The bridge roofs a drive well in a welded AGV frame and holds up one end of its pallet deck; 160 are needed a year. Measured from the steering axis, x toward the vehicle's end, it closes the well from x = -325 to 310, over walls from 345 to 355 to each side. A 290 x 490 mm suspension plate lies in it on four seats under its edge at (±165, ±135) and pushes up with 3.9 kN; switch cables rise at x up to 240, y within ±90; two lifting lugs at (160, ±300) pull with 3.4 kN each; two deck feet, 136 x 100 mm, on M12 screws at x = -106 and -66, y = ±305, press with 17.5 kN, lift with 7.7 kN and tip toward negative x with 1.3 kN m; M5 screws hold an isolator at (-3 and 83, -300) and a cable clamp at (280, -188 and -149).

The bridge has to span a well, let the suspension through and still carry the deck's feet, and all of that lies in one plane. So it is a flat blank, 635 x 710 mm, laser-cut from 15 mm S235, which welds readily to the walls.

The opening is 293 x 493 mm, which leaves the suspension plate 1.5 mm all round. A 200 mm wide bay extends it to x = 250 for the switch cables.

The feet stand close to the walls, with their screws 40 mm from the inner face. Pressed as a cantilever as long as the foot, it bends with 17,500 N x 40 mm / 5,100 mm³ = 137 MPa, of 235; the tipping comes on top and is to be tested.

The thickness also gives the M12 screws 15 mm of thread, so no nuts are needed inside the well. All threads are cut from a template after welding, because the heat would shift them.

CAD program (CadQuery, mm):

```python
"""Bridge."""

import cadquery as cq

WALL_T = 10
HEAVY_T = 15
BAY_X, WELL_Y, WELL_X = 305, 345, 940  # insides of the bulkheads, well walls and end plates
BULK_X, WELL_OUT, END_X = BAY_X + WALL_T, WELL_Y + WALL_T, WELL_X + WALL_T  # and their outsides
FOOT_Y, FOOT_BOLTS = 305, (534, 574)
DRIVE_X = 640
POST_PLATE = (290, 490)
POST_PLATE_R = 30
CLAMP_Y = 108
CLAMP_SCREWS = [(-12, CLAMP_Y), (27, CLAMP_Y)]
BRIDGE_CLAMP = (920, -176)  # where the clamp holds the wheel motor's cables, from the vehicle's middle
EAR = 8
ISOLATOR = (70, 70, 60)
ISOLATOR_AT = (680, -300)


def window(x0, x1, y0, y1, r=20):
    """A cutter for an opening with rounded corners."""
    return (
        cq.Workplane("XY", origin=((x0 + x1) / 2, (y0 + y1) / 2, 0))
        .rect(abs(x1 - x0), abs(y1 - y0))
        .extrude(HEAVY_T)
        .edges("|Z")
        .fillet(r)
    )


BRIDGE_SCREWS = ([(BRIDGE_CLAMP[0] - DRIVE_X, BRIDGE_CLAMP[1] + x) for x, _ in CLAMP_SCREWS]
                 + [(ISOLATOR_AT[0] - DRIVE_X + way * (ISOLATOR[0] / 2 + EAR), ISOLATOR_AT[1]) for way in (-1, 1)])


def make_bridge():
    """The roof of a drive well; its origin lies on the steering axis. The post plate lies in its opening with 1.5 to spare all round."""
    open_x, open_y = (POST_PLATE[0] + 3) / 2, (POST_PLATE[1] + 3) / 2
    return (
        cq.Workplane("XY")
        .center((BULK_X + END_X) / 2 - DRIVE_X, 0)
        .rect(END_X - BULK_X, 2 * WELL_OUT)
        .extrude(HEAVY_T)
        .cut(window(-open_x, open_x, -open_y, open_y, POST_PLATE_R))
        .cut(window(0, 250, -100, 100))  # the limit switches' cables
        .faces(">Z")
        .workplane(origin=(0, 0, HEAVY_T))
        .pushPoints(BRIDGE_SCREWS)
        .hole(5)
        .pushPoints([(x - DRIVE_X, way * FOOT_Y) for x in FOOT_BOLTS for way in (-1, 1)])
        .hole(12)
    )


result = make_bridge()
```
